A hub motor's fixed axle lies in an open-topped slot across an aluminium arm, and needs a cap that clamps it down. The axle is 16 mm in diameter with two flats 13 mm apart, so each flat is 9.3 mm wide. The upper flat stands 1.5 mm above the arm's top face. The slot is 16.2 mm wide and the arm 30 mm.

The motor's peak torque is 15 N m in both directions, and the axle must not rock; I want five times that in hand.

Outboard, the axle thickens to a 20 mm shoulder 15 mm from the arm's middle, and a brake housing begins at 15.5 mm. Along the arm, a coil spring begins 34.5 mm behind the axle's centre. The robot works indoors. Quantity: 40 a year.

To rock, the axle must lift the cap about the edge of its flat, 4.7 mm from the middle. Five times 15 N m therefore asks for 75 / 0.0047, or 16 kN of clamping: four M6 screws at 4 kN each.

The cap is a plain aluminium block, 30 by 52 by 12 mm, sawn from flat bar and drilled in a jig. It has no step or groove. It bears on the flat alone and stays 1.5 mm clear of the arm, so all the screws' pull reaches the axle.

The holes are 6.6 mm, on 16 by 32 mm, which puts them beside the axle slot. Two screws pull 11.3 mm outside the flat's edge: 8 kN x 11.3 mm on a section of 30 by 12 mm gives 126 MPa, about half of what 6061-T6 yields at. The rear end stops 8.5 mm short of the spring. Outboard, the cap ends level with the arm, just where the axle's shoulder begins; the holes' 0.3 mm of play lets it be set clear of the shoulder before the screws are tightened.

The part in build123d (millimetres):

```python
"""Axle cap."""

from functools import cache
from build123d import *

SIDES = (1, -1)  # signs of the hole places, either side of the middle
CLEAR = {2.5: 2.9, 3: 3.4, 4: 4.5, 5: 5.5, 6: 6.6, 8: 9}  # ISO 273 medium


def square(across_x, across_y, centre=(0, 0)):
    return [(centre[0] + s * across_x / 2, centre[1] + t * across_y / 2) for t in SIDES for s in SIDES]


SWING_BAR = (30, 25)
AXLE_CAP = (SWING_BAR[0], 52, 12)
CAP_HOLES = square(16, 32)
FAR = 420  # deep enough to drill right through
LOW = (Align.CENTER, Align.CENTER, Align.MIN)


def drill(places, d, depth=FAR):
    with Locations(*places):
        Hole(d / 2, depth)


@cache
def make_axle_cap():
    """It bears on the axle's flat and stays clear of the arm, so all the screws' pull clamps the axle: 125 MPa at 4 kN a screw."""
    with BuildPart() as part:
        Box(*AXLE_CAP, align=LOW)
        drill(CAP_HOLES, CLEAR[6])
    return part.part


result = make_axle_cap()
```
